- Closes the rear of a robot's shoulder housing over two circuit boards. It shows, and hands touch it.
- Datum: the crossing axis of the housing. Distances run to the rear along the 114 mm barrel.
- The barrel ends in a slanted cut, from 8 mm at x = −57 to 70 mm at x = 57.
- Three flat seats with M3 threads lie in 7 mm pockets, 4 mm deeper than the cut: at (−51, 0) and (25.5, ±44.2).
- The boards' tallest plugs end at 88 mm, within 30 mm of the barrel's axis.
- A soft gasket, 1 mm thick, lies in the joint and should be squeezed to 0.8 mm.
- Oil, gel and daily wiping. 200 a year.

A slanted edge, a tapering end and three long screw posts would need a complicated mould, and 200 a year won't pay for one. Printed in PA12 powder, the shape costs nothing extra, and the nylon stands knocks and oil. It is painted afterwards.

The wall is 3 mm, but 2.6 mm where the taper begins and 1.2 mm round the screw holes. The cap follows the 114 mm barrel, then tapers to an end face 95 mm behind the datum. The middle of that face is dished by 1.5 mm. Inside, that leaves about 2.5 mm over the tallest plug.

The gasket needs a fixed squeeze, so the screws must not clamp through it. Three posts, 6.4 mm across, reach 4 mm past the joint and stand on the casting's seats. They stop the cap at 0.8 mm and also locate it in the 7 mm pockets. But powder printing holds only about ±0.3 mm, more than the 0.2 mm of squeeze, so a 1 mm gasket can stay loose. The gasket's designer is therefore asked for soft closed-cell silicone sponge, 1.5 mm thick: in a joint of 1.1 mm that is still squeezed by 0.4 mm. In one of 0.5 mm it is pressed to a third of its thickness, so it is renewed whenever the cap comes off. The M3 heads sit on 8 mm of post, deep in 6.2 mm holes, so nothing stands proud for a cloth to catch.

Left open, those holes let oil and gel gather up to 60 mm deep and creep past the screws to the boards, as the posts stand inside the gasket. So once the cap is screwed down, each hole gets a plug of soft 7 mm silicone cord, 16 mm long, pushed in wet with alcohol and cut flush with the taper. A wood screw draws it out again.

The model, in FreeCAD:

```python
"""Shoulder cap. z = 0 lies 51 mm in front of the brief's datum, and the rear is toward -z."""

import math
import FreeCAD as App
import Part
from FreeCAD import Vector

Y = Vector(0, 1, 0)
CLEAR = 3.4
HEAD = 5.5

barrel = 114  # housing: outside diameter
seat = 51  # from the neck's axis to the barrel's seat
slant = (8, 70)  # where the cap begins behind the neck's axis: away from the neck, and at the neck
end = 95  # the cap's face behind the neck's axis
face = 76  # diameter of that face
circle, count, first = 102, 3, 60  # cap screws, evenly on a circle

GASKET_T = 0.8  # as squeezed; the sponge is 1.5 thick when free
CAP_WALL = 3
POST_L = 8
post_d = 7


def polar(radius, angle, z=0.0):
    return Vector(radius * math.cos(math.radians(angle)), radius * math.sin(math.radians(angle)), z)


def rounded_outline(corners):
    """A face through corners (x, z) or (x, z, radius)."""
    points = [Vector(c[0], 0, c[1]) for c in corners]
    arcs = []
    for i, c in enumerate(corners):
        p = points[i]
        if len(c) < 3:
            arcs.append((p, None, p))
            continue
        radius = c[2]
        a = (points[i - 1] - p).normalize()
        b = (points[(i + 1) % len(points)] - p).normalize()
        half = a.getAngle(b) / 2
        t = radius / math.tan(half)
        middle = p + (a + b).normalize() * (radius / math.sin(half) - radius)
        arcs.append((p + a * t, middle, p + b * t))
    edges = []
    for i, (start, middle, stop) in enumerate(arcs):
        if middle is not None:
            edges.append(Part.Arc(start, middle, stop).toShape())
        edges.append(Part.LineSegment(stop, arcs[(i + 1) % len(arcs)][0]).toShape())
    return Part.Face(Part.Wire(edges))


def turned(corners):
    """A solid of revolution: corners are (radius, z) about Z."""
    return rounded_outline(corners).revolve(Vector(0, 0, 0), Vector(0, 0, 1), 360)


def rod(d, z0, z1, at):
    """A cylinder along z, with its heights measured from at."""
    return Part.makeCylinder(d / 2, abs(z1 - z0), at + Vector(0, 0, min(z0, z1)))


def slant_plane():
    """Where the cap meets the housing: origin and normal, which points into the cap."""
    a, b = Vector(-barrel / 2, 0, -seat - slant[0]), Vector(barrel / 2, 0, -seat - slant[1])
    return (a + b) * 0.5, Y.cross(b - a).normalize()


def post_seats():
    """Where the cap's posts stand in the housing."""
    origin, normal = slant_plane()
    points = [polar(circle / 2, first + 360 * k / count) for k in range(count)]
    return [Vector(p.x, p.y, origin.z - p.x * normal.x / normal.z + 4) for p in points]


def cap_body(inset=0.0):
    r, z, dish = barrel / 2 - inset, -seat - end + inset, face / 2 - 8
    corners = [(0, 0), (r, 0), (r, -seat - slant[1] - 3, 8)]
    if inset:
        corners += [(face / 2 + 2 - inset * 0.5, z + 1.5, 4 - inset)]
    else:
        corners += [(face / 2 + 2, z, 4), (dish, z), (dish - 2, z + 1.5)]
    return turned(corners + [(0, z + 1.5)])


seats = post_seats()
cavity = cap_body(CAP_WALL)
for p in seats:
    cavity = cavity.cut(rod(HEAD + 3.1, 20, -120, p))
cap = cap_body().cut(cavity)

# keep what lies behind the gasket
origin, normal = slant_plane()
cap = cap.common(Part.makeCylinder(200, 200, origin + normal * GASKET_T, normal))

cap = cap.multiFuse([rod(post_d - 0.6, 0, -POST_L - 1, p) for p in seats]).removeSplitter()
for p in seats:
    cap = cap.cut(rod(CLEAR, 0, -POST_L, p))
    cap = cap.cut(rod(HEAD + 0.7, -POST_L, -120, p))  # its mouth is plugged with 7 mm silicone cord

result = cap.removeSplitter()
Part.show(result)
```
